- This rail joins two legs of a cabinet's stand along its long side, and the cabinet's floor lies on it.
- Datum: the middle of the rail's length, at its top face. The legs are 38.1 mm square, with facing sides at ±681.9 mm. Outer faces are to be flush with the legs.
- Cross-bearers in the cabinet bring the load down at 0, ±322 and ±644 mm.
- At the rear, a hollow post 38.1 mm square, with its own vent, meets the rail's underside at 0. The front has no post.
- Load: half of a 186 kg product, spread along the rail, is 912 N. Another 500 N may stand on the worktop's edge at mid-length.
- Corner plates 4.8 mm thick meet the inner side, flush with the top, over 110 mm at each end.
- Rooms are at 10 to 35 °C.
- 800 a year.

Without a post in front, this is a beam of 1364 mm that carries 912 N spread out and 500 N in the middle. Taken as resting freely on the legs, it bends with 912 x 1.364 / 8 + 500 x 1.364 / 4 = 326 N m.

I use rectangular S235 tube, 38.1 mm wide and 50.8 mm high with a 1.6 mm wall, sawn square at both ends. The width matches the legs. The extra height is for stiffness: a 38.1 mm square tube of the same wall would sag about twice as far.

The legs close both ends, so a 4 mm hole in the underside lets hot air out during welding and while the powder coat is baked. On the rear rail it opens into the vented post. The hole is at mid-length, where bending is greatest. The section there still has about 3700 mm³, which gives 326,000 / 3700 = 88 MPa against a yield of 235 MPa.

The model, in OpenSCAD:

```openscad
// Long rail. The origin is at the middle of its length and section, 25.4 mm below the top face.

$fn = 96;

W = 1440;
T_PLATE = 4.76;
TUBE = 38.1;
RAIL_H = 50.8;
TUBE_WALL = 1.6;
TUBE_R = 2;
SPAN_X = W - 2 * TUBE;
VENT = 4;

length = SPAN_X;
height = RAIL_H;
holes = [[0, VENT]];  // [x, diameter]

module rounded_rectangle(width, height, r) {
    offset(r = r)
        square([width - 2 * r, height - 2 * r], center = true);
}

// Round hole to subtract, as deep to either side of the XY plane.
module bore(d, depth = 2 * T_PLATE) {
    cylinder(d = d, h = 2 * depth, center = true);
}

difference() {
    rotate([90, 0, 90])
        linear_extrude(height = length, center = true)
            difference() {
                rounded_rectangle(TUBE, height, TUBE_R);
                rounded_rectangle(TUBE - 2 * TUBE_WALL, height - 2 * TUBE_WALL, TUBE_R - TUBE_WALL);
            }

    for (hole = holes)
        translate([hole[0], 0, -height / 2])
            bore(hole[1]);
}
```
